The plastic cap on a robot joint is held by three screws in open wells. This part closes the wells against coolant mist and hides them.

- The cap's flat top has a round recess, Ø90.4 and 0.3 mm deep.
- The wells are about 6.6 mm wide at the surface, with centres no more than 34 mm from the middle of the recess.
- Nothing may stand above the cap's top, where a sleeve or cloth could lift it.
- A technician removes it by hand to reach the screws, and may fit a new one each time.
- It is wiped with workshop cleaners and rubbed by passing parts.
- 4,000 a year for new arms, with spares on top.

Since it is thrown away at each service, it has to be cheap: a disc of self-adhesive polycarbonate film with one flat, cut on a steel-rule die. Three separate plugs would be easier to lose and would leave three edges to seal.

The film is 0.3 mm thick, which brings it level with the cap. Its diameter is 90.1 mm, so a gap of 0.15 mm runs all round, except at the flat: enough to lay it in by hand, and too narrow for a sleeve to catch.

The outermost well ends about 37 mm from the middle. That leaves more than 7 mm of bonded film between any well and the edge, which is the path that mist would have to take.

The flat is there for peeling. A fingernail is about 0.5 mm thick and doesn't enter a gap of 0.15 mm, so a full disc couldn't be taken off with bare hands. The flat is cut 1 mm into the edge, which opens the gap to 1.15 mm in its middle and to more than 0.5 mm over a length of 15 mm. The 3 mm of film behind it carry no adhesive, so that the nail gets under. In the die it is one straight piece of rule, where a notch this shallow would need corners too tight to bend. The film lies level with the cap here too, so a passing sleeve slides over the edge. It is laid with the flat midway between two wells, where it takes nothing from those 7 mm.

The part in CadQuery (millimetres):

```python
"""Large cap foil. It is peeled off to reach the cap's screws, and a new one is laid on."""

import math
import cadquery as cq

FACE_FOIL, FACE_RIM, FACE_PLAY = 0.3, 0.8, 0.15  # the cap's flat top is a self-adhesive foil in a recess, which hides and seals the wells
PEEL_FLAT = 1  # how deep a flat is cut into the foil's edge, to let a fingernail in; the 3 mm of film behind it carry no adhesive

top_r = 46

r = top_r - FACE_RIM - FACE_PLAY
flat_x = r - PEEL_FLAT
flat_y = math.sqrt(r**2 - flat_x**2)

foil = (
    cq.Workplane("XY")
    .moveTo(flat_x, -flat_y)
    .threePointArc((-r, 0), (flat_x, flat_y))
    .close()
    .extrude(FACE_FOIL)
)

result = foil
```
